- Takes the skin off a turning fruit in one ribbon, which must pass through the blade.
- Datum: the M8 clamping screw, in the middle of a channel's web; x toward the fruit.
- Channel: 28 high inside; from web to the plane of the shoe is 23 mm. The shoe rides on the skin beside the blade, its 12 mm nose radius centred at x = 18.
- A clamp plate, 24 along x and 21 high, presses the blade on the web.
- The cutting edge faces the shoe, about 1 mm from it.
- The blade's tip must be settable from x = 31 to 36, without removing the screw.
- Feed: 5 mm per turn of the fruit. Drag: 30 N.
- Fruit acid, daily washing; must hold an edge.
- 200 a year.

An edge that lasts in fruit acid means a hardening stainless steel: 420, 0.8 mm thick, brought to 52 HRC. It is laser cut and bent while soft, then hardened and ground.

The blade is a loop of 13.5 mm radius, open in the middle for the ribbon. At 5 mm of feed, neighbouring cuts leave ridges of only 5² / (8 × 13.5) = 0.23 mm. The loop is nearly concentric with the shoe's nose, so the cut is close to even. It is sharpened from the inside at 30°.

Both legs run back into the channel, where 27 mm of height in 28 keeps them straight. Each leg has a tab folded inward on to the web. The tabs leave a gap of 8.4 mm for the screw, so the blade slides once the clamp is loosened. They are 33 mm long, and the 24 mm clamp stays fully on them over the whole 5 mm of setting.

CAD program (FreeCAD, mm):

```python
"""Blade. A loop about y, its edge toward the shoe. Each leg has a tab; the bolt passes between them, so that the depth of cut can be set.
The origin is the loop's centre, on the web's face, and y runs from the web to the shoe. It lies 13.5 behind the blade's tip, so 17.5 to 22.5 from the screw toward the fruit, as the blade is set."""

from math import radians, sqrt, tan
import FreeCAD as App
import Part
from FreeCAD import Vector

sheet = 2
head_w = 25
blade_t, blade_r, blade_bend = 0.8, 13.5, 1.6
blade_gap, blade_land, edge_angle = 1, 0.01, 30  # the honed edge stands close behind the shoe
blade_bevel = (blade_t - blade_land) / tan(radians(edge_angle))
tab_xs = (-36, -3)
tab_gap = 8.4

blade_back = blade_bend + blade_t
blade_w = head_w - sheet - blade_back - blade_gap
inner_r = blade_r - blade_t

start, end = tab_xs
loop_wire = Part.Wire([
    Part.makePolygon([
        Vector(start, blade_back, inner_r),
        Vector(start, blade_back, blade_r),
        Vector(0, blade_back, blade_r),
    ]),
    Part.Arc(
        Vector(0, blade_back, blade_r),
        Vector(blade_r, blade_back, 0),
        Vector(0, blade_back, -blade_r),
    ).toShape(),
    Part.makePolygon([
        Vector(0, blade_back, -blade_r),
        Vector(start, blade_back, -blade_r),
        Vector(start, blade_back, -inner_r),
        Vector(0, blade_back, -inner_r),
    ]),
    Part.Arc(
        Vector(0, blade_back, -inner_r),
        Vector(inner_r, blade_back, 0),
        Vector(0, blade_back, inner_r),
    ).toShape(),
    Part.makePolygon([
        Vector(0, blade_back, inner_r),
        Vector(start, blade_back, inner_r),
    ]),
])
loop = Part.Face(loop_wire).extrude(Vector(0, blade_w, 0))

# a folded sheet, from the tab's free end round the bend into the leg
bend_z = blade_r - blade_back
outer_mid = blade_back * sqrt(0.5)
inner_mid = blade_bend * sqrt(0.5)
tab_wire = Part.Wire([
    Part.makePolygon([
        Vector(start, blade_t, tab_gap / 2),
        Vector(start, 0, tab_gap / 2),
        Vector(start, 0, bend_z),
    ]),
    Part.Arc(
        Vector(start, 0, bend_z),
        Vector(start, blade_back - outer_mid, bend_z + outer_mid),
        Vector(start, blade_back, blade_r),
    ).toShape(),
    Part.makePolygon([
        Vector(start, blade_back, blade_r),
        Vector(start, blade_back + 1, blade_r),
        Vector(start, blade_back + 1, inner_r),
        Vector(start, blade_back, inner_r),
    ]),
    Part.Arc(
        Vector(start, blade_back, inner_r),
        Vector(start, blade_back - inner_mid, bend_z + inner_mid),
        Vector(start, blade_t, bend_z),
    ).toShape(),
    Part.makePolygon([
        Vector(start, blade_t, bend_z),
        Vector(start, blade_t, tab_gap / 2),
    ]),
])
tab = Part.Face(tab_wire).extrude(Vector(end - start, 0, 0))

edge_y = blade_back + blade_w
bevel_wire = Part.makePolygon([
    Vector(0, edge_y - blade_bevel, 0),
    Vector(-inner_r, edge_y - blade_bevel, 0),
    Vector(-(blade_r - blade_land), edge_y, 0),
    Vector(0, edge_y, 0),
    Vector(0, edge_y - blade_bevel, 0),
])
bevel = Part.Face(bevel_wire).revolve(Vector(0, 0, 0), Vector(0, 1, 0), 360)

other_tab = tab.mirror(Vector(0, 0, 0), Vector(0, 0, 1))
result = loop.multiFuse([tab, other_tab]).removeSplitter().cut(bevel).removeSplitter()
Part.show(result)
```
